A spray drone carries 20 L of pesticide or fertiliser, with room for sloshing, in a tank that lifts out upward. Datum: the ground under the aircraft's middle, x sideways, y to the tail, z up.

- It hangs by four lugs, 30 mm square, to be welded to flat places at z 475, from x ±119 to ±149, centred on y -121 and 50.
- Below z 475 it stays within x ±116 and y -183 to 68.
- Up to z 500 it stays within x ±156. A frame beam ends at y -183, z 500; beside it, at x ±132 to ±150, the rails rise to z 504 at y -179 and slope down to z 459 at y -157. The nose begins at y -234.
- The battery fills x ±104, from y 68 back, z 376 to 544.
- The outlet is a 25 mm hole in the floor, at y 28. The pump flange needs the floor at z 169.
- Screw caps, 96 mm across, have an 80 mm thread with 6 mm pitch. It is filled from either side.
- A hard landing doubles the liquid's weight, to 392 N.
- 20,000 a year.

A closed 20 L vessel without seams is a blow moulding, and HDPE stands the chemicals and can be welded to lugs and flange. The wall is 3 mm.

The frame splits the shape in two. A well, 228 mm wide, hangs between the rails and holds about 14 L. Above the rails the tank widens to 326 mm, and its flat shoulders at z 475 take the lugs. The lugs reach x 149. With its outer edge at x 152 and a radius of 10 mm, a shoulder would be flat only to x 143, and the lugs' outer walls would stand up to 2 mm clear of the tank and not weld. So that edge lies at x 153.8, and the shoulder's edges have a radius of 5 mm. It is flat to x 149.2, and the tank reaches x ±155.9 at z 500. With 20 L in it the level is near z 560, and the top is at z 626, so there is room to slosh. The front leans forward over the beam, and a recess in the back leaves 4 mm to the battery.

Each side has its own neck, with a 64 mm opening, tilted 10° outward to the person who fills it. Both necks lie in one plane, y -83, because the mould parts there and forms their threads without moving cores. The recess for the battery has sides up to 48 mm deep, and HDPE shrinks by about 2%, or 4 mm, onto the mould between them. Without draft they would grip it, so each side has 2° and opens toward the tail, by 1.7 mm. The necks' closed ends and the outlet are cut afterwards. Edges are rounded, by 5 mm round the shoulders and the recess and up to 10 mm elsewhere, so the wall thins less at the corners.

The model, in CadQuery:

```python
"""Tank."""

from math import copysign, degrees, radians, tan
import cadquery as cq

SIDES = (1, -1)
RAIL_HIGH = 459
CELL_H = 6
LUG_T = 10  # the tank's lugs, which stand on load cells, CELL_H high, on the frame's rails
TANK_WALL = 3
TANK_R = 10
SHOULDER_R = 5  # round the shoulder, so that it is flat over the whole lug, and round the recess
TANK_LOW = 169
TANK_BACK = 53
TANK_RECESS = 64
RECESS_DRAFT = 2  # the tank shrinks onto the mould there
SHOULDER_Z = RAIL_HIGH + CELL_H + LUG_T
TANK_UPPER = [
    [(163, 0, 585), (163, 50, 585), (153.8, 0, SHOULDER_Z)],
    [(0, 0, 626), (50, 0, 626), (0, -110, 626)],
    [(60, 0, 626), (60, -110, 626), (163, 0, 596)],
    [(0, -128, 625), (50, -128, 625), (0, -220, 572)],
    [(0, -220, 572), (50, -220, 572), (0, -220, 540)],
    [(0, -220, 546), (50, -220, 546), (0, -175, 501)],
    [(134, -220, 560), (163, -150, 586), (155, -200, 505)],
    [(0, 36, 620), (50, 36, 620), (0, 114, 490)],
    [(0, 112, 490), (50, 112, 490), (0, 112, 480)],
    [(0, 0, SHOULDER_Z), (50, 0, SHOULDER_Z), (0, 50, SHOULDER_Z)],
]
TANK_LOWER = [
    [(114, 0, 300), (114, 50, 300), (114, 0, 400)],
    [(0, -170, 300), (50, -170, 300), (0, -170, 400)],
    [(0, TANK_BACK, 300), (50, TANK_BACK, 300), (0, TANK_BACK, 400)],
    [(0, 0, TANK_LOW), (50, 0, TANK_LOW), (0, 50, TANK_LOW)],
    [(0, 0, 540), (50, 0, 540), (0, 50, 540)],
    [(86, -170, 300), (114, -140, 300), (86, -170, 400)],
    [(86, -170, 270), (64, -170, TANK_LOW), (114, -106, 215)],
    [(114, 18, 300), (80, 56, 300), (114, 18, 400)],
]
FILLER = (117, -83, 642)
FILLER_TILT = 10
FILLER_D = 80
FILLER_BORE = 64
FILLER_H = 20
CAP_D = 96
FILLER_PAD = -3
FILLER_PITCH = 6  # a coarse thread, as on canisters
FILLER_ROOT = 76.6
NECK_THREAD = (7.5, 1.5)  # its start and turns
THREAD_TIP = 0.8
SUMP_Y = 28
SUMP_HOLE = 25
BATTERY_W = 208
Z = cq.Vector(0, 0, 1)


def outline(points, plane):
    """A polygon on a plane; a third number rounds that corner."""
    if sum(a[0] * b[1] - a[1] * b[0] for a, b in zip(points, points[1:] + points[:1])) < 0:
        points = points[::-1]
    face = cq.Face.makeFromWires(cq.Wire.makePolygon([cq.Vector(p[0], p[1], 0) for p in points], close=True))
    for p in points:
        if len(p) > 2 and p[2] > 0:
            corner = cq.Vector(p[0], p[1], 0)
            face = face.fillet2D(p[2], [min(face.Vertices(), key=lambda v: (v.Center() - corner).Length)])
    return face.moved(cq.Location(plane))


def about_y(half):
    return half + [(-p[0], *p[1:]) for p in half[::-1] if p[0]]


def inset(points, by):
    """The polygon with every side moved inward."""
    way = 1 if sum(a[0] * b[1] - a[1] * b[0] for a, b in zip(points, points[1:] + points[:1])) > 0 else -1
    out = []
    for a, p, b in zip(points[-1:] + points[:-1], points, points[1:] + points[:1]):
        u = cq.Vector(p[0] - a[0], p[1] - a[1], 0).normalized()
        v = cq.Vector(b[0] - p[0], b[1] - p[1], 0).normalized()
        step = Z.cross(u + v) * (way * by / (1 + u.dot(v)))
        convex = 1 if u.cross(v).z * way > 0 else -1
        out.append((p[0] + step.x, p[1] + step.y, *(max(r - convex * by, 0.3) if r else 0 for r in p[2:])))
    return out


def lean(depth, angle):
    return abs(depth) * tan(radians(angle))


def helix(section, z, lead, turns):
    """A rib of (radius, z) that rises from z by half turns, right-handed."""
    path = cq.Wire.makeHelix(lead, lead / 2, section[0][0])
    half = cq.Workplane("XZ").polyline(section).close().sweep(path, isFrenet=True).val()
    return [half.moved(cq.Location((0, 0, z + k * lead / 2), (0, 0, 1), 180 * k)) for k in range(round(2 * turns))]


def faceted(facets, centre, wall):
    """The body inside the facets and their mirror images, with rounded edges. Those of the shoulder stay sharp until the recess is cut."""
    body = cq.Workplane(origin=(-300, -400, 0)).box(600, 700, 800, centered=False)
    for points in facets:
        a, b, c = (cq.Vector(*p) for p in points)
        normal = (b - a).cross(c - a).normalized()
        normal = normal * (1 if normal.dot(a - cq.Vector(*centre)) > 0 else -1)
        for s in SIDES if abs(normal.x) > 1e-6 else (1,):
            way = cq.Vector(s * normal.x, normal.y, normal.z)
            plane = cq.Plane(cq.Vector(s * a.x, a.y, a.z) - way * wall, normal=way)
            body = body.cut(cq.Workplane(plane).rect(4000, 4000).extrude(2000))
    edges = body.edges().filter(lambda e: abs(e.positionAt(0.5).z - SHOULDER_Z - wall) > 1)
    return body.newObject([body.val().fillet(TANK_R - wall, edges.vals())])


def filler(s):
    return cq.Location((s * FILLER[0], *FILLER[1:]), (0, 1, 0), s * FILLER_TILT)


def blended(body, r, below=999):
    """The body with every sharp edge rounded whose middle lies below a height."""
    solid = body.val()

    def sharp(edge):
        middle = edge.positionAt(0.5)
        normals = [face.normalAt(middle) for face in edge.ancestors(solid, "Face").Faces()]
        return middle.z < below and degrees(normals[0].getAngle(normals[-1])) > 2

    return body.newObject([solid.fillet(r, body.edges().filter(sharp).vals())])


def tank_body(wall):
    """The tank's form, or the room that lies one wall inside it."""
    recess = about_y([(BATTERY_W / 2 + 5, TANK_RECESS, 12), (BATTERY_W / 2 + 5 + lean(200 - TANK_RECESS, RECESS_DRAFT), 200)])  # for the battery
    saddle, groove = about_y([(22, 616, 20), (62, 636)]), about_y([(29, -162, 8), (47, -180)])
    level, across = cq.Plane.named("XY", (0, 0, 100)), cq.Plane.named("XZ", (0, 100, 0))

    def channel(shape, plane):
        return cq.Solid.extrudeLinear(outline(inset(shape, -wall), plane), plane.zDir * 600)

    upper = blended(faceted(TANK_UPPER, (0, -50, 550), wall).cut(channel(recess, level)), SHOULDER_R - wall)
    upper = blended(upper.cut(channel(saddle, across)), 8 - wall)
    lower = blended(faceted(TANK_LOWER, (0, -50, 300), wall).cut(channel(groove, level)), 6 - wall)
    r, top, neck = CAP_D / 2 - 2 - wall, FILLER_PAD - wall, FILLER_ROOT / 2 - wall
    profile = outline([(0, -60), (r, -60), (r, top, 6 - wall), (neck, top, 1 + wall), (neck, FILLER_H - wall, max(1 - wall, 0)), (0, FILLER_H - wall)],
                      cq.Plane.named("YZ"))
    pad = cq.Solid.revolve(profile, 360, cq.Vector(0, 0, 0), Z)
    pads = cq.Workplane().newObject([pad.moved(filler(s)) for s in SIDES])
    return blended(blended(upper.union(lower), 3 + wall).union(pads), 2 + wall, below=FILLER[2])


def thread_section(root, crest):
    """A rib with 30 degree flanks, sunk a little into the wall that carries it."""
    foot, tip = root + copysign(0.5, root - crest), THREAD_TIP / 2
    return [(foot, -tip - lean(foot - crest, 30)), (crest + copysign(0.05, root - crest), -tip), (crest, tip), (foot, tip + lean(foot - crest, 30))]


def neck_threads():
    start, turns = NECK_THREAD
    ribs = helix(thread_section(FILLER_ROOT / 2, FILLER_D / 2), start, FILLER_PITCH, turns)
    return cq.Workplane().newObject([rib.moved(filler(s)) for s in SIDES for rib in ribs])


def make_tank():
    bore = cq.Solid.makeCylinder(FILLER_BORE / 2, 8, cq.Vector(0, 0, FILLER_H), cq.Vector(0, 0, -1))
    bores = cq.Workplane().newObject([bore.moved(filler(s)) for s in SIDES])
    sump = cq.Workplane(origin=(0, SUMP_Y, TANK_LOW)).circle(SUMP_HOLE / 2).extrude(8)
    return tank_body(0).union(neck_threads()).cut(tank_body(TANK_WALL)).cut(bores).cut(sump)


result = make_tank()
```
